At the outer end of each arm of a spraying drone, a white lamp lets the crew see the aircraft at dusk; this part carries the lamp and closes the arm. The arm is a tube of 50 mm with a 46 mm bore. Two M4 screws come through its wall from opposite sides, 20 mm from the end, and their tips reach to 20 mm from the axis. The lamp's circuit board is 38 mm across, makes 1.2 W of heat, and has two M3 screws 14 mm from the axis, in the same plane as the M4 screws. Its 3 mm lead comes up the tube. Over the board goes a round clear lens, 53 mm outside and 49 mm inside at its rim. Vibration, drift and rinsing are constant. Yearly need: 2,000.

Every interface is round and on one axis, so I turn the part from 6061-T6 bar, which also leads the board's heat away.

A spigot of 45.9 mm goes 26 mm into the tube. Two 4.3 mm holes in it take the tips of the M4 screws, so the arm's own screws hold the lamp and no others are needed. The spigot is bored out to 42 mm, because a wall of about 2 mm is enough for those pegs and weight at the arm's end costs most.

A 5 mm flange, 53 mm across, stops against the tube and matches the lens. Above it a collar of 48.9 mm, 3 mm high, centres the lens and forms the board's seat. The floor under the board is 6 mm thick, which gives the M3 screws a thread of two diameters. A 16 mm hole in its middle passes the lead.

CAD program (CadQuery, mm):

```python
"""Lamp holder."""

import cadquery as cq

SIDES = (1, -1)
LEAD_IN = 0.5

TUBE_D = 50
TUBE_WALL = 2
TUBE_PAST = 44
PEG_SCREWS_X = (-24, 0, 24)
PEG_HOLE = 4.3
LAMP_D = 53
LAMP_FLANGE = 5
LAMP_SPIGOT = 26
LENS_WALL = 2
LAMP_SCREW = 14


def holder_outline():
    spigot, skirt = TUBE_D / 2 - TUBE_WALL - 0.05, LAMP_D / 2 - LENS_WALL - 0.05
    return [(spigot - LEAD_IN, -LAMP_SPIGOT), (spigot, LEAD_IN - LAMP_SPIGOT), (spigot, 0), (LAMP_D / 2, 0), (LAMP_D / 2, LAMP_FLANGE), (skirt, LAMP_FLANGE),
            (skirt, LAMP_FLANGE + 3 - LEAD_IN), (skirt - LEAD_IN, LAMP_FLANGE + 3)]


LAMP_SEAT, LAMP_BORE, LAMP_CUP = LAMP_FLANGE + 3, 16, 42

lamp_screws = (
    cq.Workplane("XY", origin=(0, 0, LAMP_SEAT))
    .pushPoints([(k * LAMP_SCREW, 0) for k in SIDES])
    .circle(3 / 2)
    .extrude(-8)
)

# for the outer peg screws
peg_holes = (
    cq.Workplane("YZ", origin=(0, 0, PEG_SCREWS_X[-1] - TUBE_PAST))
    .circle(PEG_HOLE / 2)
    .extrude(TUBE_D / 2, both=True)
)

holder = (
    cq.Workplane("XZ")
    .polyline([*holder_outline(), (LAMP_BORE / 2, LAMP_SEAT), (LAMP_BORE / 2, 2), (LAMP_CUP / 2, 2), (LAMP_CUP / 2, -LAMP_SPIGOT)])
    .close()
    .revolve(360, (0, 0, 0), (0, 1, 0))
    .cut(lamp_screws)
    .cut(peg_holes)
)

result = holder
```
